A spring contact that presses on one chip pad during wafer test, and carries the signal back to a soldered wire. 200 to a card, 60,000 a year.

Origin at the tip; depth is measured away from the wafer.
- An epoxy bed grips it from x = 3 to 6.6. The bed's top is level, 0.45 mm deep; its seat is 1.26 mm deep at x = 3 and falls 7° away from the tip.
- Neighbours stand as close as 0.25 mm. Behind the bed they fall at 25° and end at x = 9.6, 2.4 mm deep. Beyond them, 0.5 mm away, stands the next needle of this same kind.
- A wire is soldered along the last 1 mm. The joint is 0.45 mm thick and must miss the neighbours' joints.
- Force: 10 to 30 mN at 75 µm of travel. It must spring back from 100 µm.
- The tip may slide 40 µm at most. Its face stays between 20 and 40 µm wide over 0.15 mm of wear.
- 20 to 85 °C, 100,000 touches.

Stiffness goes with the fourth power of the wire's thickness, so that comes first. Tungsten of 0.1 mm with 3 mm free gives 3 × 400,000 × 4.9e-6 / 27 = 0.22 N/mm, or 16 mN at 75 µm. Root strain at 100 µm is 0.17%, so it springs back. Tungsten is also hard enough to scrape pads many times; the life is still to be tested.

The wire is cut straight and bent twice. A knee 0.4 mm from the tip plane turns it into an arm that slopes 7°, parallel to the seat. The tip then slides 32 µm at full travel. Just behind the bed it dips at 55° for 3 mm. That leaves at least 0.6 mm between its solder joint and those of the neighbours that fall at 25°. The joints of two needles of this kind, 0.5 mm apart, clear each other by only 0.05 mm, so the solder must not bulge beyond its 0.45 mm.

Three ground facets bring the point to 25 µm square. They taper by only 1 in 20, so after 0.15 mm of wear the face is 33 µm wide. Solder does not wet tungsten, so the needle is nickel-plated.

The part in CadQuery (millimetres):

```python
"""Lower needle."""

from math import cos, radians, sin, tan
import cadquery as cq

NEEDLE_D, KNEE_R, SLOPE, TIP_LEAN = 0.1, 0.2, 7, 6
TIP_W, TAPER, POINT_X = 0.025, 1 / 20, 0.3
LOWER = 0.4  # knee of the layer, under the tip
DIP, SHANK = 55, 3  # behind the bed the shank dips away from the wafer
DIP_X, DIP_R = 6.9, 0.5


def polar(radius, angle):
    return radius * cos(radians(angle)), radius * sin(radians(angle))


def knee(depth):
    return depth * tan(radians(TIP_LEAN)), -depth


def on_slope(x, depth):
    """(x, z) from the tip, on the slope that starts at a knee of this depth."""
    return x, -depth - (x - knee(depth)[0]) * tan(radians(SLOPE))


def bend(path, corner, radius, angle_in, angle_out):
    """Run the path up to a corner and round it, between two headings in degrees."""
    setback = radius * tan(radians(abs(angle_out - angle_in) / 2))
    (x, z), (ix, iz), (ox, oz) = corner, polar(setback, angle_in), polar(setback, angle_out)
    return path.lineTo(x - ix, z - iz).tangentArcPoint((x + ox, z + oz), relative=False)


def point_facets():
    """The two flanks and the front of the point. Its back is the wire's own skin."""
    flanks = [
        cq.Plane((NEEDLE_D / 2, side * TIP_W / 2, 0), normal=(-TAPER / 2, side, TAPER / 2))
        for side in (-1, 1)
    ]
    front = cq.Plane((NEEDLE_D / 2 - TIP_W, 0, 0), normal=(-1, 0, TAPER - tan(radians(TIP_LEAN))))
    return [*flanks, front]


def bent_wire():
    """The tip is the origin; the shank falls away toward +x."""
    tip_angle = TIP_LEAN - 90
    dip = on_slope(DIP_X, LOWER)
    dx, dz = polar(SHANK, -DIP)

    path = cq.Workplane("XZ").moveTo(0, 0)
    path = bend(path, knee(LOWER), KNEE_R, tip_angle, -SLOPE)
    path = bend(path, dip, DIP_R, -SLOPE, -DIP)
    path = path.lineTo(dip[0] + dx, dip[1] + dz).wire()

    nx, nz = polar(1, tip_angle)
    return cq.Workplane(cq.Plane((0, 0, 0), normal=(nx, 0, nz))).circle(NEEDLE_D / 2).sweep(path)


def make_needle():
    """The tip is 25 um square when new, and 33 um after 0.15 of lapping and wear."""
    needle = bent_wire()
    for facet in (*point_facets(), cq.Plane.XY()):
        outside = cq.Workplane(facet).rect(4, 4).extrude(2)
        needle = needle.cut(cq.Workplane("XY").box(2 * POINT_X, 1, 1).intersect(outside))
    return needle


result = make_needle()
```
